Plant trays of about 10 kg ride on to a conveyor at 0.19 m/s and may be 60 mm out of line, so the lane's side guide needs a lead-in that eases them over without stopping them. The guide is a 20 x 20 mm bar of 304 stainless that ends square, and the part carries on from that end at the same height, with no step that could catch a tray; it is pushed sideways with about 40 N, is wet most of the day, and 24 are needed a year.

The same 20 x 20 mm bar as the guide, in 304, welds to it and keeps one height, so no new stock is needed. It is sawn, with one mitred end and one square end.

I set it at 20° to the lane. Along its face acts 0.94 of the tray's push (cos 20°), while friction holds back only a part of the 0.34 that presses on it (sin 20°), so the tray slides on. At 220 mm long the mouth opens by 220 x sin 20° = 75 mm, enough for a tray that is 60 mm out.

The mitre takes the whole 20°, so the guide can keep its square end. The sloping cut is 21.3 mm wide against the guide's 20 mm, a difference that the weld covers.

The part in build123d (millimetres):

```python
"""Entry flare."""

from build123d import *

GUIDE_W = 20
GUIDE_H = 20
FLARE_L = 220
FLARE_ANGLE = 20


def block(x0, x1, y0, y1, z0, z1, r=0, mode=Mode.ADD):
    with BuildSketch(Plane.XY.offset(z0)) as plan:
        with Locations(((x0 + x1) / 2, (y0 + y1) / 2)):
            RectangleRounded(abs(x1 - x0), abs(y1 - y0), r) if r else Rectangle(abs(x1 - x0), abs(y1 - y0))
    extrude(plan.sketch, amount=z1 - z0, mode=mode)


with BuildPart() as flare:
    block(-GUIDE_W / 2, GUIDE_W / 2, -GUIDE_H / 2, GUIDE_H / 2, -GUIDE_W, FLARE_L)
    split(bisect_by=Plane.XY.rotated((0, FLARE_ANGLE, 0)), keep=Keep.TOP)

result = flare.part
```
